- Thumb-turned screw that moves and holds the jaw of an adjustable wrench.
- Datum: its own axis, and the window wall that takes the thrust. The opposite wall is 17.5 mm away.
- Rack beside it: 4 mm pitch, slanted for a right-hand thread. Tooth tops lie 5.66 mm from the axis and gap floors 8.6 mm. At 8.25 mm from the axis a gap is 1.12 mm wide, with 20° flanks.
- It turns on a fixed 4.9 mm pin.
- A spring round the pin, 7 mm across and 5.3 mm long as fitted, pushes it with 7 N from the opposite wall to the thrust wall.
- The head reaches 8.4 mm either side of the axis, but 6.6 mm right beside the worm.
- Load: 30.8 kN along the axis, over 6.7 mm of rack width; it must not turn the worm.
- Oily fingers, grit and damp. Yearly need: 200,000.

At 16.5 mm across, the worm stands proud of the steel beside it for the thumb but stays inside the head's outer faces. One start at 4 mm pitch gives a lead angle of about 5° at the rack, low enough for friction to hold the load.

The thread has 1 mm crests and is 3 mm thick at its 11 mm root. Two turns see about 770 MPa of shear, so the material is 42CrMo4, turned from bar and hardened. That leaves hardly any margin. The thrust face, 10.6 mm outside and 5 mm inside, sees 450 MPa.

The plain ends are 10.6 mm across, so they pass over the rack's tooth tops, and a 1.5 mm run-out leads into the thread. A 7.5 mm counterbore, 5 mm deep, hides the spring. The length of 17.2 mm leaves 0.3 mm of end play for the spring to take up. Sixty shallow serrations across the crests give the thumb a hold, and black nickel protects the steel.

The part in CadQuery (millimetres):

```python
"""Worm. Along Z from the spring's end; its X points at the rack."""

from math import radians, tan
import cadquery as cq

OPENING = 30
WINDOW_X0 = 17
WINDOW_X1 = 34.5
PITCH, FLANK = 4, radians(20)
WORM_D = 16.5
WORM_ROOT = 11
WORM_CREST = 1
END_PLAY = 0.3
WORM_L = WINDOW_X1 - WINDOW_X0 - END_PLAY
WORM_X = WINDOW_X1 - WORM_L
HUB_D, HUB_L, RUN_OUT = 10.6, 2.2, 1.5
GROOVE_W = PITCH - WORM_CREST - (WORM_D - WORM_ROOT) * tan(FLANK)  # at the worm's root
SERRATIONS, SERRATION_DEPTH = 60, 0.25  # a straight knurl across the crests
WORM_BORE, SEAT_D, SEAT_L = 5, 7.5, 5
RACK_X0 = -10.8
GROOVE_Z = (OPENING + RACK_X0 + PITCH / 2 - WORM_X) % PITCH  # where a groove of the worm faces the rack

top = WORM_D / 2 + 0.2
half = GROOVE_W / 2 + (top - WORM_ROOT / 2) * tan(FLANK)
groove = (
    cq.Workplane("XZ")
    .polyline([(WORM_ROOT / 2, -GROOVE_W / 2), (top, -half), (top, half), (WORM_ROOT / 2, GROOVE_W / 2)])
    .close()
    .sweep(cq.Wire.makeHelix(PITCH, PITCH, WORM_ROOT / 2), isFrenet=True)
)

worm = (
    cq.Workplane("XZ")
    .polyline([
        (SEAT_D / 2, 0), (HUB_D / 2, 0), (HUB_D / 2, HUB_L), (WORM_D / 2, HUB_L + RUN_OUT), (WORM_D / 2, WORM_L - HUB_L - RUN_OUT),
        (HUB_D / 2, WORM_L - HUB_L), (HUB_D / 2, WORM_L), (WORM_BORE / 2, WORM_L), (WORM_BORE / 2, SEAT_L), (SEAT_D / 2, SEAT_L),
    ])
    .close()
    .revolve(360, (0, 0, 0), (0, 1, 0))
)

serration = (
    cq.Workplane("XY")
    .polyline([(0, 0)] + [(1.4 * SERRATION_DEPTH, s * 1.4 * SERRATION_DEPTH) for s in (-1, 1)])
    .close()
    .extrude(WORM_L)
    .val()
)
worm = worm.cut(
    cq.Workplane("XY")
    .polarArray(WORM_D / 2 - SERRATION_DEPTH, 0, 360, SERRATIONS)
    .eachpoint(lambda loc: serration.moved(loc))
)

for k in range(-1, int(WORM_L / PITCH) + 1):
    worm = worm.cut(groove.translate((0, 0, GROOVE_Z + k * PITCH)))

result = worm
```
